Switchgear on a laboratory cabinet sits in a bay that overhangs to the right. From the cabinet's left (x), front (y) and ground (z) it fills x 500–880, z 714–918, on a wall at x 630. A front strip, with a 1.5 mm skin at y 0 and edges to y 22, and a back plate at y 593.5 close it.

Four roof rails end on it at x 510, with about 350 N. A 17 kg lid hinges on M4 screws at x 880 (y 58, 82, 513, 537, z 909.6). Their threads are in a 9.5 x 15.9 mm steel bar, welded behind the sheet. It shuts on buffers at x 526, y 50 and 560, and a 9 mm switch at y 180.

Gear stands on 7.1 mm standoffs, x 598 and 842, y 88 and 500. Through the left side pass M5 screws at y/z 305/827 and 362/853, and 50 mm cable bushes at 155/753, 230/753, 380/753, 455/753 and 520/815. 100 a year.

The bay reaches 250 mm past the wall that carries it, and a heavy lid hangs on its far edge. I fold floor and both sides from one 1.52 mm sheet of DC01 steel. The sides then work as beams 204 mm deep between front strip and back plate. Both ends stay open for the brake; the front strip and back plate are welded on afterwards.

The left side's top turns inward by 34 mm. The roof rails rest on its first 10 mm, and the buffers and the lid switch sit at 26 mm. The right side turns in by only 16 mm, which stiffens the hinge edge and leaves 330 mm to reach in.

The main fold starts at y 22, behind the front strip's edges. The left side alone runs on to y 2, 0.5 mm behind the strip's skin, and so parts the bay from the cabinet. All cable holes are in that side.

The part in FreeCAD (millimetres):

```python
"""Trough. The overhanging bay that holds the switchgear."""

import FreeCAD as App
import Part
from FreeCAD import Vector

X = Vector(1, 0, 0)
Z = Vector(0, 0, 1)
SHEET = 1.52
BEND_ZONE = 2 * SHEET
CLEAR = {2: 2.4, 3: 3.4, 4: 4.5, 5: 5.5, 6: 6.6, 8: 9, 10: 11}
STANDOFF_HOLE = 7.1
WIDTH = 880
DEPTH = 595
OVERHANG_Z = 714
WORKTOP_Z = 945
RAIL = 25.4
CASE_Z = WORKTOP_Z - SHEET - RAIL
BACK_Y = DEPTH - SHEET
POST_Y = 22
BAY_X, BAY_LEDGE, TROUGH_LIP = 500, 34, 16  # the left side's x, and how far its top and the right side's turn inward
SWITCH_HOLE = 9
TRAY_Y = 155
HINGE_Z = CASE_Z + 1.5
HINGE_YS = (70, 525)
HINGE_HOLES = 24
HINGE_REACH = 10
LEDGE_X = 526
LEDGE_SWITCH_Y = 180
MANIFOLD_Z = 840
MANIFOLD_FIXINGS = [(305, -13), (362, 13)]  # y, and height from its axis
CABLE_HOLE, GROMMETS = 50, {"tray": (TRAY_Y, 753), "rear": (455, 753), "source": (520, 815), "middle": (380, 753), "front": (230, 753)}  # (y, z)
GEAR_SCREWS = [Vector(x, y, 0) for y in (88, 500) for x in (598, 842)]


def holes(d, depth, spots, way=Z):
    return [Part.makeCylinder(d / 2, depth, Vector(spot), way) for spot in spots]


def block(x0, x1, y0, y1, z0, z1, r=0):
    """A box whose edges along Y are rounded by r."""
    box = Part.makeBox(x1 - x0, y1 - y0, z1 - z0, Vector(x0, y0, z0))
    if r:
        box = box.makeFillet(r, [e for e in box.Edges if e.BoundBox.YLength > 1])
    return box


HINGE_SCREW_YS = [y + side * HINGE_HOLES / 2 for y in HINGE_YS for side in (-1, 1)]

# folded sheet: a rounded tube, open at the top between the ledge and the lip
piece = block(BAY_X, WIDTH, POST_Y, BACK_Y, OVERHANG_Z, CASE_Z, 2 * SHEET)
inside = block(BAY_X + SHEET, WIDTH - SHEET, POST_Y - 1, BACK_Y + 1, OVERHANG_Z + SHEET, CASE_Z - SHEET, SHEET)
opening = block(BAY_X + BAY_LEDGE, WIDTH - TROUGH_LIP, POST_Y - 1, BACK_Y + 1, CASE_Z - 10, CASE_Z + 1)
piece = piece.cut(inside).cut(opening)

wall = block(BAY_X, BAY_X + SHEET, SHEET + 0.5, POST_Y, OVERHANG_Z + BEND_ZONE + 1, CASE_Z - BEND_ZONE - 1)  # shuts the bay off up to the fascia
piece = piece.fuse(wall).removeSplitter()

cuts = holes(CLEAR[4], SHEET, [(WIDTH, y, HINGE_Z - HINGE_REACH) for y in HINGE_SCREW_YS], -X)
cuts += holes(SWITCH_HOLE, SHEET, [(LEDGE_X, LEDGE_SWITCH_Y, CASE_Z)], -Z)
cuts += holes(STANDOFF_HOLE, SHEET, [spot + Z * OVERHANG_Z for spot in GEAR_SCREWS])
cuts += holes(CLEAR[5], SHEET, [(BAY_X, y, MANIFOLD_Z + dz) for y, dz in MANIFOLD_FIXINGS], X)
cuts += holes(CABLE_HOLE, SHEET, [(BAY_X, y, z) for y, z in GROMMETS.values()], X)

result = piece.cut(cuts).removeSplitter()
Part.show(result)
```
